Motors come back with scarred shafts and missing keys. I want something over the shaft end that survives the courier and that the customer removes by hand, without tools.

The shaft is 19 mm in diameter and sticks out 32 mm from the flat front of the motor's pilot. A 6 mm wide key lies in it, from the tip 22 mm back, with its top 12 mm from the shaft's axis. The shaft is ground and lightly oiled, so the piece must neither scratch it nor fall off when the box is shaken. A rubber shaft seal sits flush in the pilot's face; don't press on it. 20,000 a year.

It has to grip yet come off by hand, so it is a soft cap in LDPE, which cannot mark a ground shaft. The grip is tightest near the tip: 18.7 mm in diameter on a 19 mm shaft. From there the bore widens to 19.4 mm near the mouth, so only the outer 12 mm or so of the shaft is held.

A channel along one side passes over the key and covers it. It has 0.1 mm of play at the closed end and 0.8 mm at the mouth, a taper that also frees the cap from its mould.

Walls are 1.2 to 1.3 mm. The closed end stands 2.8 mm beyond the shaft's tip, so a knock there meets plastic and air first. A thin rim, 27 mm in diameter, stiffens the mouth and gives fingers an edge to pull. It stops 7 mm short of the pilot's face, because only the grip holds the cap there until its closed end meets the shaft, 2.8 mm further on. At 1 mm, a push or a knock on the end would press the rim on the seal with 1.8 mm still to go, and no fingertip would fit behind the rim. A cap that the courier has knocked right home still stands 4.2 mm clear of the seal, with room for fingertips to catch the rim. The key ends 10 mm from that face and stays covered, by 3 mm. The last 7 mm of the shaft lie bare, but between rim and pilot, which both stand out further.

CAD program (CadQuery, mm):

```python
"""Shaft protector. Its land grips the end of the shaft; the channel passes over the key.

z = 0 is the motor's mounting face, 3 mm behind the pilot's face; the shaft points to -z, its tip at z = -35, and the key is on +x.
"""

import cadquery as cq

SHAFT_D, SHAFT_OUT = 19, 35             # 19 h6, the shaft end of the 80 mm frame
KEY_W = 6
KEY_FLOOR = 15.5
PROTECTOR_FROM, PROTECTOR_TO, PROTECTOR_WALL, PROTECTOR_RIM = -39, -10, 1.2, 27  # knocked home, 2.8 further on, the rim still clears the seal by 4.2
PROTECTOR_GRIP = 0.3


def turned(points):
    """A turned shape: points (diameter, z), or (diameter, z, corner radius)."""
    outline = [(p[0] / 2, p[1]) for p in points]
    sketch = cq.Sketch().polygon(outline + outline[:1])
    for d, z, r in (p for p in points if len(p) > 2):
        sketch = sketch.vertices(cq.selectors.NearestToPointSelector((d / 2, z, 0))).fillet(r).reset()
    return cq.Workplane("XZ").placeSketch(sketch).revolve(360, (0, 0, 0), (0, 1, 0))


wall, tip, mouth, key_top, grip = PROTECTOR_WALL, PROTECTOR_FROM, PROTECTOR_TO, KEY_FLOOR - SHAFT_D / 2 + KEY_W, SHAFT_D - PROTECTOR_GRIP


def panel(out):
    length = key_top + out
    return cq.Sketch().push([(length / 2, 0)]).rect(length, KEY_W + 2 * out).reset().vertices().fillet(0.3 + out).reset()


def channel(z0, out0, z1, out1):
    """The key's channel, widening from z0 to z1."""
    return (
        cq.Workplane("XY", origin=(0, 0, z0))
        .placeSketch(panel(out0), panel(out1).moved(cq.Location(cq.Vector(0, 0, z1 - z0))))
        .loft()
    )


protector = (
    turned([(0, tip), (grip + 2 * wall, tip, 1.2), (grip + 2 * wall + 0.8, mouth - 1), (PROTECTOR_RIM, mouth - 1), (PROTECTOR_RIM, mouth), (0, mouth)])
    .union(channel(tip, 0.1 + wall, mouth, 0.8 + wall))
    .cut(turned([(0, tip + wall), (grip - 0.15, tip + wall, 0.5), (grip, 1 - SHAFT_OUT), (grip, 2 - SHAFT_OUT), (grip + 0.7, mouth - 0.6), (grip + 1.5, mouth), (0, mouth)]))
    .cut(channel(tip + wall, 0.1, mouth, 0.8))
)

result = protector
```
